A rover's rocker hangs on a steel tube that swings in two blocks fixed to the body. This part is the bearing between tube and block.

- Tube: 60 mm outside, stainless, as drawn and welded; not ground.
- Block: 12 mm thick, with a 65 mm bore. A second block stands 130 mm along the tube, and the two are lined up only by their bolts.
- Beside one face of the block a ring or plate, at least 75 mm across, is clamped to the tube, 3.5 mm away. It takes the rocker's side thrust, with about 0.5 mm of end play.
- Motion: ±12°, slow.
- Load: up to 6,000 N radial for a moment, when the rover lands on one wheel at 3 g and drives the rocker against its end stop.
- Dust and damp, with no greasing.
- Yearly need: four.

Slow swinging without grease suits a plain plastic bearing, and the space between tube and block is only 2.5 mm. Acetal takes up little water, so it keeps its size in damp, and four pieces are quickly turned from bar.

Even a hard landing loads it modestly: 6,000 N on 60 x 12 mm is 8.3 MPa.

I bore it to 60.5 mm. A drawn tube is neither quite round nor quite straight, and the two blocks are never perfectly in line, so a close fit would bind. The outside is 65.09 mm, a light press in the block, which also closes the bore slightly.

A flange, 74 mm across and 3 mm thick, covers the block's face. The clamped ring runs on plastic there instead of on the block, and the remaining 0.5 mm is the end play asked for. Small chamfers at both ends of the bore lead the tube in.

The part in build123d (millimetres):

```python
"""Pivot bush."""

from functools import cache
from build123d import *

BLOCK_T = 12
BUSH_D = 65
BUSH_TIGHT = 0.09
BUSH_BORE = 60.5
BUSH_FLANGE_D = 74
BUSH_FLANGE_T = 3


def outline(points, plane=Plane.XY, radius=0):
    """A sketch of a polygon, with its corners rounded."""
    with BuildSketch(plane) as sketch:
        with BuildLine():
            Polyline(*points, close=True)
        make_face()
        if radius:
            fillet(sketch.vertices(), radius)
    return sketch.sketch


def turn(points, mode=Mode.ADD):
    """Revolves a half section (radius, z) about z."""
    revolve(outline(points, Plane.XZ), Axis.Z, mode=mode)


@cache
def make_pivot_bush():
    r, bore, rim = (BUSH_D + BUSH_TIGHT) / 2, BUSH_BORE / 2, BUSH_FLANGE_D / 2
    with BuildPart() as bush:
        turn([(bore + 0.5, -BLOCK_T), (r - 0.5, -BLOCK_T), (r, 0.5 - BLOCK_T), (r, 0), (rim, 0), (rim, BUSH_FLANGE_T), (bore + 0.5, BUSH_FLANGE_T), (bore, BUSH_FLANGE_T - 0.5), (bore, 0.5 - BLOCK_T)])
    return bush.part


result = make_pivot_bush()
```
